Design the ankle housing that joins a prosthetic foot's spring blade to its leg connector. All positions are from the centre of the dome's top, with x toward the toes and z up.

- Leg receiver: sits on a dome of 25 mm radius, centred at z = −22.
- Connector: enters from below. Its stem is 20.525 mm in diameter down to z = −15 and 20.95 mm from −16 to −39. Under it is a head of 26 × 3 mm with a flat at x = −10.9, which must stop it turning.
- Blade in its covers: 43 mm wide, from x = −28.3 to −15.7, top end at z = −11. It leaves the housing downward at z = −61.
- A 4.7 mm plate behind the blade ends at x = −33.
- Two M6 screws run forward into the stem at z = −21 and −33.
- Load: 216 N m from the blade at body weight, toes pushed up; double in a stumble.
- Salt water, with no trapped pools. Low mass matters.
- Quantity: 600 a year.

Low mass and many accurate faces suit 6061-T6, milled from a block. Hard anodising, 25 µm all over, protects it and closes each bore by 0.025 mm.

The upper bore is 20.5 mm, so the stem is pressed in; the lower is 21 mm, so it slides. The connector's upper land passes freely through the lower bore. A flat web at x = −11 meets the head's flat with 0.1 mm of play.

The rear channel is 43.4 mm wide, 0.2 mm clear on each side. The blade's moment presses it against the lower end of its seat. From z = −54.5 the seat curves away on a 200 mm radius, so the blade bears on a crown and not on an edge.

Side windows and front arch are blind pockets that save weight. They leave at least 4 mm round the stem's bores. The hollow below the head is open to the front and drains. The web's lower corner is the most stressed place and needs testing.

The model, in FreeCAD:

```python
"""Adapter."""

import FreeCAD as App
import Part
from FreeCAD import Vector
from math import acos, asin, atan2, cos, degrees, hypot, radians, sin, sqrt, tan

REACH = 250  # longer than any piece
UPPER_BORE, LOWER_BORE, BORE_STEP_Z = 20.5, 21, -14
SHOULDER_Z = -39
HEAD_D = 26
HEAD_PLAY = 0.2
DOME_R, DOME_Z, DOME_BLEND = 25, -22, 3.2  # the spherical seat of the standard receiver
DECK_Z, FOOT_Z, RIM_R = -8.5, -61, 2
NOSE_R, BACK_X, BACK_W, BACK_R = 21, -33, 46, 2.5
HIP_X, HIP_W, HIP_R = -14.5, 51, 10  # its widest place
SWEEP_X, SWEEP_R, SWEEP_EDGE_R = -20, 41.5, 0.8
ARCH_TOP, ARCH_R, ARCH_FLARE, ARCH_Z = -15, 6.5, 17, -42
WINDOW, WINDOW_R, OPENING_EDGE_R = [(-8.5, -14.5), (13, -14.5), (2, -43), (-8.5, -42)], [5.5, 8.5, 4.5, 6], 0.5
WINDOW_FLOOR_Y, ARCH_FLOOR_X = 15.5, 14.5  # windows and arch are blind, and leave a solid core round the stem
WEB_X, WEB_LEAD_Z, ROOM_R, THROAT_Z = -11, -59, 6.5, -43.5
CHANNEL_TOP, CHANNEL_R, CHANNEL_PLAY, LEAD_IN = -11, 4.5, 0.2, 0.3
RUN_OUT_Z, RUN_OUT_R = -54.5, 200  # from here down the blade's seat curves away, so that the blade bears on a crown and never on an edge
SCREW_Z = (-21, -33)
SCREW_HOLE = 7
SHIM_T = 0.8
SHIM_RIM = 1
SHANK_X = -16.5
TANG_W = 41
BLADE_SEAT_X = SHANK_X + SHIM_T
FLANK = degrees(atan2(HIP_W / 2, HIP_X) - acos(NOSE_R / hypot(HIP_X, HIP_W / 2)))  # where each flank runs into the round nose


def mirrored(half):
    return [Vector(p.x, -p.y, p.z) for p in reversed(half)]


def arc_about(centre, start, end):
    """The shorter arc from start to end."""
    middle = ((start - centre) + (end - centre)).normalize()
    return Part.Arc(start, centre + middle * (start - centre).Length, end).toShape()


def fillet_polyline(points, radii, close=False):
    """Lines from point to point with rounded corners; a radius of 0 keeps the corner."""
    count = len(points)
    corners = []
    for i, (corner, radius) in enumerate(zip(points, radii)):
        if radius == 0:
            corners.append((corner, None, corner))
            continue
        back = (points[i - 1] - corner).normalize()
        ahead = (points[(i + 1) % count] - corner).normalize()
        half = back.getAngle(ahead) / 2
        centre = corner + (back + ahead).normalize() * (radius / sin(half))
        corners.append((corner + back * (radius / tan(half)), centre, corner + ahead * (radius / tan(half))))
    edges = []
    for i, (start, centre, end) in enumerate(corners):
        if centre is not None:
            edges.append(arc_about(centre, start, end))
        if close or i < count - 1:
            edges.append(Part.makeLine(end, corners[(i + 1) % count][0]))
    return edges


def adapter_outline(z):
    touch = Vector(NOSE_R * cos(radians(FLANK)), NOSE_R * sin(radians(FLANK)), z)
    half = [touch, Vector(HIP_X, HIP_W / 2, z), Vector(BACK_X, BACK_W / 2, z)]
    edges = fillet_polyline(half + mirrored(half), [0, HIP_R, BACK_R, BACK_R, HIP_R, 0])
    edges.append(Part.Arc(mirrored(half)[-1], Vector(NOSE_R, 0, z), touch).toShape())
    return Part.Face(Part.Wire(edges))


def crown_section():
    """Half the section of dome and deck, which is turned about the z axis."""
    dome = Vector(0, 0, DOME_Z)
    blend_z = DECK_Z + DOME_BLEND
    blend = Vector(-sqrt((DOME_R + DOME_BLEND) ** 2 - (blend_z - DOME_Z) ** 2), 0, blend_z)
    top = Vector(-sqrt(DOME_R ** 2 - DOME_Z ** 2), 0, 0)
    on_dome = dome + (blend - dome) * (DOME_R / (DOME_R + DOME_BLEND))
    on_deck = Vector(blend.x, 0, DECK_Z)
    return Part.Face(Part.Wire([
        Part.makeLine(Vector(0, 0, 0), top),
        arc_about(dome, top, on_dome),
        arc_about(blend, on_dome, on_deck),
        Part.makeLine(on_deck, Vector(-HIP_W, 0, DECK_Z)),
        Part.makeLine(Vector(-HIP_W, 0, DECK_Z), Vector(-HIP_W, 0, FOOT_Z)),
        Part.makeLine(Vector(-HIP_W, 0, FOOT_Z), Vector(0, 0, FOOT_Z)),
        Part.makeLine(Vector(0, 0, FOOT_Z), Vector(0, 0, 0)),
    ]))


def sweep_cut():
    """What goes so that the underside sweeps up to the nose."""
    centre_z = FOOT_Z + SWEEP_R
    block = Part.makeBox(HIP_W, 2 * HIP_W, HIP_W, Vector(SWEEP_X, -HIP_W, centre_z - HIP_W))
    return block.cut(Part.makeCylinder(SWEEP_R, 2 * HIP_W, Vector(SWEEP_X, -HIP_W, centre_z), Vector(0, 1, 0)))


def room_outline(z=SHOULDER_Z, wider=0):
    """The way of the connector's head: round in front, and flat along the web."""
    half, web = HEAD_D / 2 + HEAD_PLAY + wider, WEB_X - wider
    points = [Vector(0, half, z), Vector(web, half, z), Vector(web, -half, z), Vector(0, -half, z)]
    edges = fillet_polyline(points, [0, ROOM_R + wider, ROOM_R + wider, 0])
    edges.append(Part.Arc(points[-1], Vector(half, 0, z), points[0]).toShape())
    return Part.Face(Part.Wire(edges))


def throat():
    """Below the head, the hollow between the cheeks is open to the front."""
    width = HEAD_D + 2 * HEAD_PLAY
    return Part.makeBox(HIP_W, width, REACH, Vector(0, -width / 2, THROAT_Z - REACH))


def window_outline(y):
    return Part.Face(Part.Wire(fillet_polyline([Vector(x, y, z) for x, z in WINDOW], WINDOW_R, close=True)))


def arch_outline():
    """The opening in the nose, from the front."""
    apex = ARCH_TOP - ARCH_R + ARCH_R / sin(radians(ARCH_FLARE))
    half = (apex - ARCH_Z) * tan(radians(ARCH_FLARE))
    points = [(-half, FOOT_Z - NOSE_R), (half, FOOT_Z - NOSE_R), (half, ARCH_Z), (0, apex), (-half, ARCH_Z)]
    return Part.Face(Part.Wire(fillet_polyline([Vector(ARCH_FLOOR_X, y, z) for y, z in points],
                                               [0, 0, NOSE_R, ARCH_R, NOSE_R], close=True)))


def channel_outline(x, wider=0):
    """The channel from behind; it shares the shape of the blade's upper end."""
    half = TANG_W / 2 + SHIM_RIM + CHANNEL_PLAY + wider
    top, bottom = CHANNEL_TOP + wider, FOOT_Z - NOSE_R
    points = [Vector(x, -half, bottom), Vector(x, half, bottom), Vector(x, half, top), Vector(x, -half, top)]
    return Part.Face(Part.Wire(fillet_polyline(points, [0, 0, CHANNEL_R + wider, CHANNEL_R + wider], close=True)))


def channel_side():
    """The channel from the side: the lower end of the blade's seat curves away from it."""
    y, back, bottom = -HIP_W, BACK_X - NOSE_R, FOOT_Z - NOSE_R
    centre = Vector(BLADE_SEAT_X + RUN_OUT_R, y, RUN_OUT_Z)
    turn = asin((RUN_OUT_Z - bottom) / RUN_OUT_R)
    start = Vector(BLADE_SEAT_X, y, RUN_OUT_Z)
    end = Vector(centre.x - RUN_OUT_R * cos(turn), y, bottom)
    return Part.Face(Part.Wire([
        Part.makeLine(Vector(back, y, 0), Vector(BLADE_SEAT_X, y, 0)),
        Part.makeLine(Vector(BLADE_SEAT_X, y, 0), start),
        arc_about(centre, start, end),
        Part.makeLine(end, Vector(back, y, bottom)),
        Part.makeLine(Vector(back, y, bottom), Vector(back, y, 0)),
    ]))


def adapter_skin():
    """Dome and deck on the outline, with one round along their rim."""
    crown = crown_section().revolve(Vector(0, 0, 0), Vector(0, 0, 1), 360)
    skin = crown.common(adapter_outline(-REACH).extrude(Vector(0, 0, 2 * REACH)))
    walls = [f for f in skin.Faces if f.BoundBox.ZLength > 40]
    return skin.makeFillet(RIM_R, [e for f in walls for e in f.Edges if e.CenterOfMass.z > DECK_Z - 0.1])


def adapter_body():
    """The skin with its swept underside, both windows and the arch."""
    body = adapter_skin().cut(sweep_cut())
    underside = [f for f in body.Faces if f.BoundBox.ZMax < FOOT_Z + 0.1
                 or (isinstance(f.Surface, Part.Cylinder) and abs(f.Surface.Radius - SWEEP_R) < 0.01)]
    body = body.makeFillet(SWEEP_EDGE_R, [e for f in underside for e in f.Edges if abs(e.CenterOfMass.x - SWEEP_X) > 0.1])
    for side in (-1, 1):
        body = body.cut(window_outline(side * WINDOW_FLOOR_Y).extrude(Vector(0, side * HIP_W, 0)))
    return body.cut(arch_outline().extrude(Vector(NOSE_R, 0, 0)))


def window_rim(body, side):
    """Where the walls that rise from a window's floor meet the skin."""
    xs, zs = [x for x, z in WINDOW], [z for x, z in WINDOW]
    return [e for e in body.Edges
            if all(side * v.Y > WINDOW_FLOOR_Y + 0.01
                   and min(xs) - 0.1 < v.X < max(xs) + 0.1
                   and min(zs) - 0.1 < v.Z < max(zs) + 0.1 for v in e.Vertexes)]


def arch_rim(body):
    """Where the arch's walls meet the skin; the straight edges there lie between the walls."""
    return [e for e in body.Edges
            if all(v.X > ARCH_FLOOR_X - 0.01 for v in e.Vertexes)
            and e.CenterOfMass.x > ARCH_FLOOR_X + 0.01
            and not isinstance(e.Curve, Part.Line)]


def bore_section():
    upper, lower = UPPER_BORE / 2, LOWER_BORE / 2
    points = [(0, 0), (0, SHOULDER_Z), (lower + LEAD_IN, SHOULDER_Z), (lower, SHOULDER_Z + LEAD_IN), (lower, BORE_STEP_Z),
              (upper, BORE_STEP_Z + lower - upper), (upper, -LEAD_IN), (upper + LEAD_IN, 0), (0, 0)]
    return Part.Face(Part.makePolygon([Vector(x, 0, z) for x, z in points]))


adapter = adapter_body()
adapter = adapter.makeFillet(OPENING_EDGE_R, window_rim(adapter, 1) + window_rim(adapter, -1) + arch_rim(adapter))

room = room_outline().extrude(Vector(0, 0, -REACH))
adapter = adapter.cut(room.fuse(throat()).removeSplitter())
web_lead = Part.makeLoft([room_outline(WEB_LEAD_Z + LEAD_IN, -LEAD_IN).OuterWire,
                          room_outline(FOOT_Z, WEB_LEAD_Z - FOOT_Z).OuterWire], True, True)
adapter = adapter.cut(web_lead)

channel = channel_outline(0).extrude(Vector(-REACH, 0, 0))
adapter = adapter.cut(channel.common(channel_side().extrude(Vector(0, 2 * HIP_W, 0))))
channel_lead = Part.makeLoft([channel_outline(BACK_X + 2 * LEAD_IN, -LEAD_IN).OuterWire,
                              channel_outline(BACK_X - LEAD_IN, 2 * LEAD_IN).OuterWire], True, True)
adapter = adapter.cut(channel_lead)

adapter = adapter.cut(bore_section().revolve(Vector(0, 0, 0), Vector(0, 0, 1), 360))
for z in SCREW_Z:
    adapter = adapter.cut(Part.makeCylinder(SCREW_HOLE / 2, -BLADE_SEAT_X, Vector(BLADE_SEAT_X, 0, z), Vector(1, 0, 0)))

result = adapter
Part.show(result)
```
